Job: carry the fan motor's mains-fed coil and hold its circuit board, leads and cover. 500,000 a year, V-0, -30 °C.

Datum: shaft axis, mid-stack; the coil's axis is parallel to y at x = -31.

- Core through the coil: 11 mm wide, up to 10.45 high, between stator legs at y = ±16.5. A press anvil must reach its 5 mm wide tongues, just outside those faces, from below.
- Winding: 1,250 turns of 0.16 mm wire, 29.5 mm long and 1.8 deep with tape.
- Board: top at z = -7.5, 1.6 thick; 2.2 mm holes at (-35.4, ±19) and (-24, 19).
- Two 1.1 mm pins, knurled where they stand in this part, at (-42.8, 19) and (-39, 19).
- Two 2.4 mm leads along x, passing x = -24 at y = -18.2 and -21.5, z = -12.5, to be held against a tug.
- Cover: slides on towards +x. Inner floor and roof at z = ∓14.4; floor windows 3 mm wide at y = ±15.55, front edge x = -22.6.

One moulding in PA6-GF30 V0 does all these jobs, stiff enough for winding and safe round live wire. It parts at the top of the shelves, and two slides meet in the tunnel.

The tunnel is 11.3 x 10.8 mm, which passes the thickest core. About 1 mm of wall separates it from the wire. Flanges 20.4 x 23 mm stand above the taped winding on every side, and their outer faces clear the legs by 0.2 mm.

Shelves 2.4 mm thick space the board off the core. A 5 mm gap in each lets the anvil through. Three 2 mm posts pass the board and are headed over to 3.2 mm. The pin holes are 0.012 mm under the pins for a press fit.

The leads push into 1.9 mm slots, which squeeze them by 0.5 mm. Below, a sloped barb on each flange hooks 0.8 mm into the cover's window with 0.4 mm play; fins above bear on the roof, so the barbs can't lift out.

CAD program (FreeCAD, mm):

```python
"""Bobbin."""

from math import copysign, radians, tan
import FreeCAD as App
import Part
from FreeCAD import Vector

DRAFT, WALL, ROOT_R = 0.5, 1.5, 0.5
SHEET, SHEETS = 0.5, 20  # the press gauges the strip and counts sheets, which holds a stack to +-0.25
FACE = SHEET * SHEETS / 2
CORE_W = 60
BAR_X = -31  # the coil core stands a little proud of the legs' ends
DIMPLE_H = 0.2
MOUTH = -14.5
COVER_H = 32
CATCH_X = -23
BARB = 0.8
FLANGE_Y, FLANGE_W, FLANGE_H = 15.55, 20.4, 23
TUNNEL_W = 11.3
TUNNEL_H = 10.8
BARREL_W = 13.6
BARREL_H = 13.3
BARREL_R = 1
SHELF_Z, SHELF_Y, SHELF_BACK = -FACE - 0.1, 22, -44.6
ANVIL_W = 5  # a gap in each shelf lets the press's anvil bear on the coil core's tongue
PIN_D = 1.1
PIN_FIT = 0.012
PINS = [(-42.8, 19), (-39, 19)]  # start and finish of the winding
POST_D, HEAD_D, HEAD_H = 2, 3.2, 0.7
POSTS = [(-35.4, 19), (-35.4, -19), (-24, 19)]
LEAD_D, GRIP_X, GRIP_L, GRIP_SLOT, GRIP_Z = 2.4, -24, 6, 1.9, -12.5
GRIP_YS = (-21.5, -18.2)
BOARD_TOP = -7.5
BOARD_T = 1.6
BOARD_Y = 23.8


def lean(height):
    """How far a drafted wall leans over that height."""
    return height * tan(radians(DRAFT))


def tunnel(side):
    """One half of the bobbin's tunnel, widening toward that end."""
    w, h, d = TUNNEL_W / 2, TUNNEL_H / 2, lean(CORE_W)
    half = Part.makeWedge(-w, 0, -h, -h - d, -w - d, w, CORE_W, h, h + d, w + d)
    half = half.rotated(Vector(0, 0, 0), Vector(0, 0, 1), 90 - 90 * side)
    return half.translated(Vector(BAR_X, 0, -DIMPLE_H / 2))


def drafted_block(x, y, width, length, reach):
    """Block with a corner at x, y, narrowing from the level of the shelves to z = reach."""
    w, l, h = width / 2, length / 2, abs(reach - SHELF_Z)
    d = lean(h)
    block = Part.makeWedge(-w, 0, -l, -l + d, -w + d, w, h, l, l - d, w - d)
    block = block.rotated(Vector(0, 0, 0), Vector(1, 0, 0), copysign(90, reach - SHELF_Z))
    return block.translated(Vector(x + w, y + l, SHELF_Z))


def spool_block(width, length, height, corner):
    """Barrel or flange, drafted up and down from the level of the shelves."""
    upper, lower = (
        drafted_block(BAR_X - width / 2, -length / 2, width, length, reach)
        for reach in (height / 2, -height / 2)
    )
    block = upper.fuse(lower)
    edges = [
        e for e in block.Edges
        if abs(abs(e.CenterOfMass.z) - height / 2) < 1e-5
        and abs(e.tangentAt(e.FirstParameter).y) > 0.99
    ]
    return block.makeFillet(corner, edges)


def grip_hollow():
    """Cores out the lead grip from above."""
    depth = SHELF_Z - (GRIP_Z + LEAD_D / 2 + WALL)
    # the centres of the corner radii
    x = GRIP_L / 2 - WALL - ROOT_R
    y = (BOARD_Y - FLANGE_Y) / 2 - WALL - ROOT_R
    centres = Part.makePolygon([
        Vector(-x, -y, 0), Vector(x, -y, 0), Vector(x, y, 0), Vector(-x, y, 0), Vector(-x, -y, 0)
    ])
    top = centres.makeOffset2D(ROOT_R)
    bottom = centres.makeOffset2D(ROOT_R - lean(depth)).translated(Vector(0, 0, -depth))
    hollow = Part.makeLoft([top, bottom], True, True)
    return hollow.translated(Vector(GRIP_X, -(FLANGE_Y + BOARD_Y) / 2, SHELF_Z))


def pegs(points, diameter, z, height):
    """Upright cylinders at those points, from z down by that height."""
    return [
        Part.makeCylinder(diameter / 2, height, Vector(x, y, z), Vector(0, 0, -1))
        for x, y in points
    ]


staked = True

floor, root = WALL - COVER_H / 2 + lean(MOUTH - CATCH_X), FLANGE_H / 2 - 1
barrel, flange = spool_block(BARREL_W, 2 * FLANGE_Y, BARREL_H, BARREL_R), spool_block(FLANGE_W, WALL, FLANGE_H, 1.5)
bobbin = barrel.multiFuse([
    flange.translated(Vector(0, FLANGE_Y, 0)),
    flange.translated(Vector(0, -FLANGE_Y, 0)),
])

# shelves that space the board off the core
shelf_w, shelf_l = (FLANGE_W - ANVIL_W) / 2, SHELF_Y - FLANGE_Y
shelves = [
    drafted_block(x, y, width, shelf_l, BOARD_TOP)
    for x, y, width in (
        (BAR_X + ANVIL_W / 2, FLANGE_Y, shelf_w),
        (BAR_X + ANVIL_W / 2, -SHELF_Y, shelf_w),
        (BAR_X - FLANGE_W / 2, -SHELF_Y, shelf_w),
        (SHELF_BACK, FLANGE_Y, BAR_X - ANVIL_W / 2 - SHELF_BACK),  # carries the pins
    )
]
bobbin = bobbin.multiFuse(shelves)

# lead grip
grip = drafted_block(GRIP_X - GRIP_L / 2, -BOARD_Y, GRIP_L, BOARD_Y - FLANGE_Y, GRIP_Z - LEAD_D / 2)
bobbin = bobbin.fuse(grip)
for y in GRIP_YS:
    corner = Vector(GRIP_X - GRIP_L, y - GRIP_SLOT / 2, GRIP_Z - LEAD_D / 2)
    bobbin = bobbin.cut(Part.makeBox(2 * GRIP_L, GRIP_SLOT, LEAD_D, corner))
bobbin = bobbin.cut(grip_hollow())

# barbs catch the cover's floor, fins bear on its roof
barb = [(CATCH_X, -root), (CATCH_X - 9, -root), (CATCH_X - 4, floor + 0.5),
        (CATCH_X - 0.8, floor - BARB), (CATCH_X, floor - BARB)]
fin = [(CATCH_X, root), (CATCH_X, -floor - 0.05), (CATCH_X - 3, -floor - 0.05), (CATCH_X - 9, root)]
for y in (-FLANGE_Y, FLANGE_Y):
    for outline in (barb, fin):
        wire = Part.makePolygon([Vector(x, y - 0.6, z) for x, z in outline + outline[:1]])
        bobbin = bobbin.fuse(Part.Face(wire).extrude(Vector(0, 1.2, 0)))

for side in (1, -1):
    bobbin = bobbin.cut(tunnel(side))

pin_holes = pegs(PINS, PIN_D - PIN_FIT, SHELF_Z, SHELF_Z - BOARD_TOP)
posts = pegs(POSTS, POST_D, BOARD_TOP, BOARD_T + (0 if staked else HEAD_H * (HEAD_D / POST_D) ** 2))
for hole in pin_holes:
    bobbin = bobbin.cut(hole)
bobbin = bobbin.multiFuse(posts)
if staked:
    heads = pegs(POSTS, HEAD_D, BOARD_TOP - BOARD_T, HEAD_H)
    bobbin = bobbin.multiFuse(heads)

result = bobbin.removeSplitter()
Part.show(result)
```
